A drone's spray rod hangs from a motor pod and swings 90°, from plumb to level, to be stowed. Design the bracket between them. Datum: the pod's flat underside, on the rod's axis. Two M3 screws go up into the pod, 15 mm to each side, across the swing. Between them the pod has a 7 mm drain hole that must stay open. The rod turns on an M5 bolt, 32 mm down. Its tongue is 16 mm wide and reaches 8 mm above the bolt, with flat faces that can act as stops at both ends of the swing. With a friction washer on each side it is 10 mm thick, and it must be squeezed evenly to hold by friction. The rod weighs 0.3 kg, centred about 200 mm below the bolt; landings multiply its weight by 4.3. Wet chemicals. 600 a year.

The bracket must squeeze the tongue, stop it twice and let the pod drain. I mill it from 6061-T6 bar: a block 16 × 20 mm under a 4 mm flange for the two M3 screws, anodised.

Stiff ears would take up the bolt's force before the washers felt it. So the fork is 10.6 mm wide, and the bolt's head passes through a 9 mm bore in one ear. The head presses washers and tongue directly against the other ear, which is 5 mm thick.

The fork's flat floor lies 8 mm above the bolt and stops the tongue both plumb and level. In a landing the rod weighs about 13 N, which at 200 mm makes 2.5 N m if it acts sideways.

A 7 mm hole leads down from the pod into a 9 mm cross bore above the fork, and water runs out there.

CAD program (FreeCAD, mm):

```python
"""Rod bracket. The origin lies on the bolt's axis, in the middle of the tongue; the pod's underside is at z = 32.
POD_BOTTOM and ROD_PIVOT_Z are heights from the axis of the drone's arm."""

import FreeCAD as App
import Part
from FreeCAD import Vector

DOWN = Vector(0, 0, -1)
AFT = Vector(0, 1, 0)
FORE = Vector(0, -1, 0)
BOTH = (1, -1)
CLEAR = {3: 3.4, 4: 4.5, 5: 5.5}  # ISO 273, medium
SIDE_PLAY = 0.3
POD_BOTTOM = -21
BRACKET_SCREW_Y = 15
POD_DRAIN_D = 7
ROD_PIVOT_Z = -53
BRACKET_T, BRACKET_W, BRACKET_BASE, BRACKET_FORK = 16, 20, (40, 4), 10
BRACKET_H = POD_BOTTOM - ROD_PIVOT_Z
BRACKET_EYE_D, BRACKET_EYE_Z, ROD_BOLT_HEAD_BORE = 9, 18, 9
# at, way, d, depth
BRACKET_HOLES = [*[(Vector(0, s * BRACKET_SCREW_Y, BRACKET_H), DOWN, CLEAR[3], BRACKET_BASE[1]) for s in BOTH],
                 (Vector(0, 0, BRACKET_H), DOWN, POD_DRAIN_D, BRACKET_H - BRACKET_EYE_Z),  # the pod drains through the bracket's eye
                 (Vector(0, BRACKET_W / 2, 0), FORE, 5.2, BRACKET_W),
                 (Vector(0, BRACKET_W / 2, BRACKET_EYE_Z), FORE, BRACKET_EYE_D, BRACKET_W),
                 (Vector(0, -BRACKET_W / 2, 0), AFT, ROD_BOLT_HEAD_BORE, BRACKET_W / 2)]  # the bolt's head passes one ear and squeezes washers and tongue on the other


def drill(shape, holes):
    """Cuts a table of holes into a shape."""
    for at, way, d, depth in holes:
        shape = shape.cut(Part.makeCylinder(d / 2, depth, at, way))
    return shape


r, y = BRACKET_T / 2, -BRACKET_W / 2
profile = Part.Wire([
    Part.Arc(Vector(-r, y, 0), Vector(0, y, -r), Vector(r, y, 0)).toShape(),
    Part.LineSegment(Vector(r, y, 0), Vector(r, y, BRACKET_H)).toShape(),
    Part.LineSegment(Vector(r, y, BRACKET_H), Vector(-r, y, BRACKET_H)).toShape(),
    Part.LineSegment(Vector(-r, y, BRACKET_H), Vector(-r, y, 0)).toShape(),
])
body = Part.Face(profile).extrude(Vector(0, BRACKET_W, 0))

base = Part.makeBox(BRACKET_T, BRACKET_BASE[0], BRACKET_BASE[1],
                    Vector(-BRACKET_T / 2, -BRACKET_BASE[0] / 2, BRACKET_H - BRACKET_BASE[1]))
corners = [e for e in base.Edges if abs(e.Length - BRACKET_BASE[1]) < 1e-6]
base = base.makeFillet(4, corners)
part = body.fuse(base).removeSplitter()

# the fork's floor stops the tongue plumb and folded; its play lies on the side of the bolt's head
fork = Part.makeBox(BRACKET_T + 2, BRACKET_FORK + 2 * SIDE_PLAY, BRACKET_T,
                    Vector(-BRACKET_T / 2 - 1, -BRACKET_FORK / 2 - 2 * SIDE_PLAY, -BRACKET_T / 2))
part = part.cut(fork)
part = drill(part, BRACKET_HOLES)

result = part.removeSplitter()
Part.show(result)
```
